- Keeps a pocket free of foam inside a refrigerator door, so that the lock's tongue can enter. It is fixed before the door is foamed, and the rising foam presses on it from all sides but one.
- Datum: the inner face of the door's steel end plate, with depth into the door.
- The end plate has a slot of 58 x 8 mm with 1 mm corner radii. The pocket lies behind it and must be sealed to the plate all round.
- The tongue is 4 mm thick, runs in the middle of the slot's width and reaches 8 mm deep. It swings in from the side and uses most of the slot's length.
- The foam insulates, so the pocket should take little of its room.
- Room air, up to 30 °C.
- Both ends of the door have one, because the door can be turned over: 3,000 a year.

Foam that reached the slot would set hard and block the lock, so the pocket has to be a closed cup with only its mouth at the plate. I mould it in ABS: 3,000 a year can carry a simple mould that opens in one direction.

The mouth is 58 x 8 mm, as large as the slot, so no ledge catches the tongue. The cup is 12 mm deep inside, which leaves 4 mm below the tongue's tip. At that tip the walls have drawn in slightly, and the tongue still has about 1.9 mm on each face.

The walls and the floor are 2 mm thick. The rim is therefore a flat band 2 mm wide all round, which is glued to the plate and keeps the foam out. Inside and outside both taper by 1 degree toward the floor. The core and the part then come free, and the wall stays even. A 0.6 mm radius runs round the inside of the floor, where the foam's pressure bends the walls.

CAD program (OpenSCAD, mm):

```openscad
// Lock keeper. It stands on its closed floor at z = 0; the rim at z = 14 is glued to
// the end plate's inner face, so depth into the door runs toward -z.

$fn = 96;

WALL = 2;      // walls and floor
ROOT_R = 0.6;  // radius round the inside of the floor
KEEPER = [58, 8, 14];
size = [KEEPER[0] + 2 * WALL, KEEPER[1] + 2 * WALL, KEEPER[2]];
radius = WALL + 1;
taper = 1;     // draft, in degrees
eps = 0.01;

// Hull of a child placed at each of the four corner axes
module corners() {
    hull()
        for (x = [-1, 1], y = [-1, 1])
            translate([x * (size[0] / 2 - radius), y * (size[1] / 2 - radius), 0])
                children();
}

module body() {
    corners()
        cylinder(h = size[2], r1 = radius - size[2] * tan(taper), r2 = radius);
}

// Drafted pocket, with its floor edge rounded by ROOT_R
module pocket() {
    top_r = radius - WALL;
    floor_r = top_r - (size[2] - WALL) * tan(taper);
    root_x = floor_r - ROOT_R * tan((90 - taper) / 2);
    steps = 24;

    corners()
        rotate_extrude()
            polygon(concat(
                [[0, WALL]],
                [for (i = [0 : steps])
                    let (a = -90 + i * (90 - taper) / steps)
                    [root_x + ROOT_R * cos(a), WALL + ROOT_R + ROOT_R * sin(a)]],
                [[top_r + eps * tan(taper), size[2] + eps],
                 [0, size[2] + eps]]
            ));
}

difference() {
    body();
    pocket();
}
```
